This part holds two charging contacts in the front wall of an indoor robot. Datum: floor under the axle; x forward, y from the centreline, z up. 1,000 a year.

1. Its face continues the wall: x = 230 - 7(y/188)² - (z - 142)²/860.
2. It fills a trapezoid opening, 330 wide at z = 71.6 and 270 at z = 93, blunted at y = ±163.5. The opening is 0.4 larger at the top and the ends; at the bottom it is open to the skirt, whose top lies at z = 71.3.
3. Two brass contacts, 64 x 10 x 1.5 with round ends, centred at y = ±50, z = 82.5, backs at x = 221.5. Each has two M3 studs 44 apart, in 5 mm sleeves 3 long, with 9 mm washers behind. The sleeves must stand proud of the part.
4. Dock pins press up to 30 N on each contact, with a stroke of 5 mm.
5. A metal bracket stands behind, face at x = 207.5, with holes for 3.5 mm tapping screws at y = ±115, z = 82.5, and windows for the leads, 22 wide and 12 high, at y = ±33.5 and ±66.5 on the same height.
6. Live at 29 V, 5 A.

Live contacts call for a flame-rated plastic, so this is PC-ABS V0, injection moulded with a 3 mm wall. Each contact lies in a 65 x 11 mm pocket, which leaves 0.5 mm all round. The pocket puts the brass about 2.4 mm behind the skin at its middle, so a flat wall cannot bridge the pair; the pins' reach is to be tested.

The pocket floor is 2.8 mm thick. The 3 mm sleeves therefore stand 0.2 mm proud, and the nuts clamp metal only; plastic in that joint would creep and loosen it. Their holes are 5.3 mm.

Six ribs, three behind each contact, run back to the bracket and take the pins' push, so the wall does not bend. They are 1.6 mm thick at their tips and little more at the wall, to limit sink marks, and stand 30 mm apart, clear of the 9 mm washers and of the bracket's windows. Two bosses with 2.7 mm pilot holes reach the same bracket face and hold the plate from behind, with no screw showing.

CAD program (CadQuery, mm):

```python
"""Dock plate. The robot's front is -x here: the brief's x with its sign turned."""

import math
import cadquery as cq

SIDES = (-1, 1)
FAR = 300
CORNER_X, CORNER_Y, CORNER_R, CROWN = 153, 188, 70, 7
WAIST_Z, BARREL_R = 142, 430
WALL = 3
DRAFT = 1
WALL_FOOT_Z = 71.6
RIB_T = 1.6
BOSS_D, PILOT_D = 7, 2.7  # for 3.5 mm tapping screws
DOCK_Z, DOCK_W = 93, (330, 270)
CONTACT_L, CONTACT_H, CONTACT_Y, CONTACT_Z, CONTACT_X, CONTACT_STUDS = 64, 10, 50, 82.5, -221.5, 44
CONTACT_FLOOR = 2.8
CONTACT_SLEEVE = (5, 3.2, 3)
DOCK_BOSSES = [(s * 115, CONTACT_Z) for s in SIDES]
DOCK_RIBS, DOCK_RIB_Z = [s * CONTACT_Y + k * 30 for s in SIDES for k in (-1, 0, 1)], (CONTACT_Z - 6, CONTACT_Z + 6)  # they take the dock's push to the front bracket
FRONT_WEB_X = -207.5  # outer face of the front bracket


def tuck(z):
    """How far the barrel lies inside its waist at height z."""
    return (z - WAIST_Z) ** 2 / (2 * BARREL_R)


def rear_x(y, z):
    """The skin's x on the rear face; the front is its mirror image."""
    return CORNER_X + CORNER_R + CROWN * (1 - (y / CORNER_Y) ** 2) - tuck(z)


def plan(grow, z):
    """The outline from above: four crowned sides and four round corners, grown all round."""
    x, y, r = CORNER_X, CORNER_Y, CORNER_R + grow
    end, side = (2 * math.atan(CROWN / half) for half in (y, x))
    corners = ((1, 1), (-1, 1), (-1, -1), (1, -1))
    a = [(i * (x + r * math.cos(end)), j * (y + r * math.sin(end))) for i, j in corners]
    b = [(i * (x + r * math.sin(side)), j * (y + r * math.cos(side))) for i, j in corners]
    return (
        cq.Workplane("XY", origin=(0, 0, z))
        .moveTo(*a[3])
        .threePointArc((x + r + CROWN, 0), a[0])
        .radiusArc(b[0], -r)
        .threePointArc((0, y + r + CROWN), b[1])
        .radiusArc(a[1], -r)
        .threePointArc((-x - r - CROWN, 0), a[2])
        .radiusArc(b[2], -r)
        .threePointArc((0, -y - r - CROWN), b[3])
        .radiusArc(a[3], -r)
        .close()
    )


def skin(depth=0.0):
    """The barrel of the body, or a surface at that depth under it."""
    rows = [plan(-depth - tuck(z), z).val() for z in (WAIST_Z - 120, WAIST_Z, WAIST_Z + 120)]
    return cq.Workplane(obj=cq.Solid.makeLoft(rows))


def boss(length, hole=PILOT_D, across=BOSS_D, floor=1.5):
    """A drafted screw boss from its face at z = 0 down to its root, cored to within floor of the root."""
    root = across / 2 + length * math.tan(math.radians(DRAFT))
    return (
        cq.Workplane("XZ")
        .polyline([(hole / 2 + 0.1, 0), (across / 2, 0), (root, -length), (0, -length), (0, floor - length), (hole / 2 - 0.1, floor - length)])
        .close()
        .revolve(360, (0, 0, 0), (0, 1, 0))
    )


def dock_zone():
    """The trapezoid that the dock plate fills."""
    sketch_plane = cq.Workplane("YZ", origin=(-FAR, 0, 0))
    ends = sketch_plane.rect(DOCK_W[0] - 3, FAR).extrude(FAR / 2)
    return (
        cq.Workplane("YZ", origin=(-FAR, 0, 0))
        .polyline([(-DOCK_W[0] / 2, WALL_FOOT_Z), (DOCK_W[0] / 2, WALL_FOOT_Z), (DOCK_W[1] / 2, DOCK_Z), (-DOCK_W[1] / 2, DOCK_Z)])
        .close()
        .extrude(FAR / 2)
        .intersect(ends)
    )


def contact_pockets(grow=0.0):
    """The hollows in which the charging contacts lie back from the skin."""
    return (
        cq.Workplane("YZ", origin=(CONTACT_X + grow, 0, 0))
        .pushPoints([(s * CONTACT_Y, CONTACT_Z) for s in SIDES])
        .slot2D(CONTACT_L + 1 + 2 * grow, CONTACT_H + 1 + 2 * grow)
        .extrude(-10, taper=-3)
    )


def rib(y, z, bracket):
    """A drafted rib from an end wall to the face of its bracket, which takes a push on the wall."""
    return (
        cq.Workplane("YZ", origin=(bracket, y, sum(z) / 2))
        .rect(RIB_T, z[1] - z[0])
        .workplane(offset=math.copysign(30, bracket))
        .rect(RIB_T + 0.6, z[1] - z[0] + 0.6)
        .loft(ruled=True)
    )


backing = contact_pockets(CONTACT_FLOOR)
for y in DOCK_RIBS:
    backing = backing.union(rib(y, DOCK_RIB_Z, FRONT_WEB_X))
backing = backing.intersect(skin(WALL / 2))

sleeve_holes = (
    cq.Workplane("YZ", origin=(CONTACT_X, 0, 0))
    .pushPoints([(s * CONTACT_Y + t * CONTACT_STUDS / 2, CONTACT_Z) for s in SIDES for t in SIDES])
    .circle(CONTACT_SLEEVE[0] / 2 + 0.15)
    .extrude(CONTACT_FLOOR)
)

plate = (
    dock_zone()
    .intersect(skin())
    .cut(skin(WALL))
    .union(backing)
    .cut(contact_pockets())
    .cut(sleeve_holes)
)

# Bosses from the front wall back to the front bracket
for y, z in DOCK_BOSSES:
    length = rear_x(y, z) + FRONT_WEB_X - WALL / 2
    plate = plate.union(boss(length).rotate((0, 0, 0), (0, 1, 0), 90).translate((FRONT_WEB_X, y, z)))

result = plate
```
